Each linear axis needs a closure at both ends that also carries its magnet rod and end buffers. One design should serve all six ends, 150 a year.

Datum: middle of the profile's underside, at its end face; sizes are (across, up). The profile is 75 mm wide and has M5 threads at (±31, 36) and (±27.5, 13.5), and 3 mm dowel holes at (±27, 25). The rod's axis is at (0, 45). Its holder has a flange 42 mm across and 6 mm thick, a 26 mm spigot 5 mm long, and three M4 threads on a 34 mm circle, one straight above the axis. Two buffers with M4 studs face the slide at (±28.5, 69).

With the slide just touching the buffers, the motor is 10 mm from the end face on some axes. The rod pulls or pushes with up to 510 N. Nothing may reach below the underside. Sensors will be screwed to the sides.

The rod's flange decides the thickness. On the surface it would take 6 of the 10 mm that the buffers have to work in, so I sink it in the inner face. Six millimetres for the flange, a 4 mm web with the spigot's bore, and 5 mm outside for the M4 heads make 15 mm.

The plate is milled from aluminium 6061, 75 mm square. It matches the profile's width and reaches above it for the buffer threads. The spigot's bore and the dowel holes are cut in one set-up, because together they place the rod relative to the rail.

Two 3 mm dowels locate the plate, and four counterbored M5 screws hold it. At 510 N each of the three M4 screws carries 170 N. The dowel holes are blind, so the pins cannot work out. The sides have a row of M3 threads for sensors, and the face has four spare threads.

The model, in CadQuery:

```python
"""End plate."""

import cadquery as cq

PITCH = {2: 0.4, 2.5: 0.45, 3: 0.5, 4: 0.7, 5: 0.8, 6: 1, 8: 1.25, 10: 1.5}
CLEAR_D = {2: 2.2, 2.5: 2.9, 3: 3.4, 4: 4.5, 5: 5.5, 6: 6.6, 8: 9}
CBORE_D = {2.5: 5, 3: 6.5, 4: 8.5, 5: 9.5, 6: 11}
CBORE_H = {2.5: 2.5, 3: 3.3, 4: 4.4, 5: 5.4, 6: 6.5}
LEAD_IN = 0.4
PRESS_D = {2: 2, 3: 2.98, 6: 5.98}
AXIS_W = 75
ROD_Z = 45
PLATE_T, PLATE_CHAMFER, RECESS_D, RECESS_H, SPIGOT_D = 15, 2, 44, 5, 26
PLATE_SCREWS = [(side * y, z) for side in (-1, 1) for y, z in ((31, 36), (27.5, 13.5))]
PLATE_SPARES = [(side * 19, z) for side in (-1, 1) for z in (23.5, 61)]
PLATE_DOWELS = [(side * 27, 25) for side in (-1, 1)]
PLATE_SIDE_Z, PLATE_SIDE_X = (11, 19, 26, 43, 59), 6.5
HOLDER_D = 42
HOLDER_T = 6
HOLDER_PCD = 34
BUFFER_Y = 28.5
BUFFER_Z = 69
SIDES = (-1, 1)


def seat(part, d, depth=None):
    """A fitted bore with its lead-in."""
    return part.cskHole(d, d + 2 * LEAD_IN, 90, depth)


def dowel_hole(part, points, d, depth):
    """A blind reamed hole; its core hole goes on for 2 mm."""
    part = seat(part.pushPoints(points), d, depth)
    return part.pushPoints(points).hole(round(d - 0.2, 1), depth + 2)


def tap(plane, points, m, depth):
    """A blind thread; its core hole goes on for two pitches."""
    return (
        plane.pushPoints(points)
        .circle(m / 2)
        .extrude(-depth)
        .pushPoints(points)
        .circle((m - PITCH[m]) / 2)
        .extrude(-(depth + 2 * PITCH[m]))
    )


def make_end_plate():
    """x = 0 bears on the profile. The rod's flange is sunk in that face, which leaves the buffers their stroke."""
    front = cq.Workplane("YZ", origin=(PLATE_T, 0, 0))
    back = cq.Workplane("ZY")  # local coordinates are (z, y)

    part = (
        cq.Workplane("XY")
        .box(PLATE_T, AXIS_W, AXIS_W, centered=(False, True, False))
        .edges("|X and >Z")
        .chamfer(PLATE_CHAMFER)
    )

    # rod: recess, holder flange, spigot
    part = part.copyWorkplane(front).center(0, ROD_Z).hole(RECESS_D, RECESS_H)
    part = part.copyWorkplane(back).center(ROD_Z, 0).hole(HOLDER_D + 1, HOLDER_T)
    spigot = cq.Workplane("ZY", origin=(HOLDER_T, 0, 0))
    part = seat(part.copyWorkplane(spigot).center(ROD_Z, 0), SPIGOT_D)

    part = dowel_hole(part.copyWorkplane(back), [(z, y) for y, z in PLATE_DOWELS], PRESS_D[3], 6.5)

    # holder screws, plate screws, buffers, spares
    part = (
        part.copyWorkplane(front)
        .center(0, ROD_Z)
        .polarArray(HOLDER_PCD / 2, 90, 360, 3)
        .hole(CLEAR_D[4])
        .copyWorkplane(front)
        .pushPoints(PLATE_SCREWS)
        .cboreHole(CLEAR_D[5], CBORE_D[5], CBORE_H[5])
        .pushPoints([(side * BUFFER_Y, BUFFER_Z) for side in SIDES])
        .hole(4)
        .pushPoints(PLATE_SPARES)
        .hole(3)
    )

    # threads in both sides
    side_plane = cq.Workplane("XZ", origin=(0, -AXIS_W / 2, 0))
    taps = tap(side_plane, [(PLATE_SIDE_X, z) for z in PLATE_SIDE_Z], 3, 4)
    return part.cut(taps).cut(taps.mirror("XZ"))


result = make_end_plate()
```
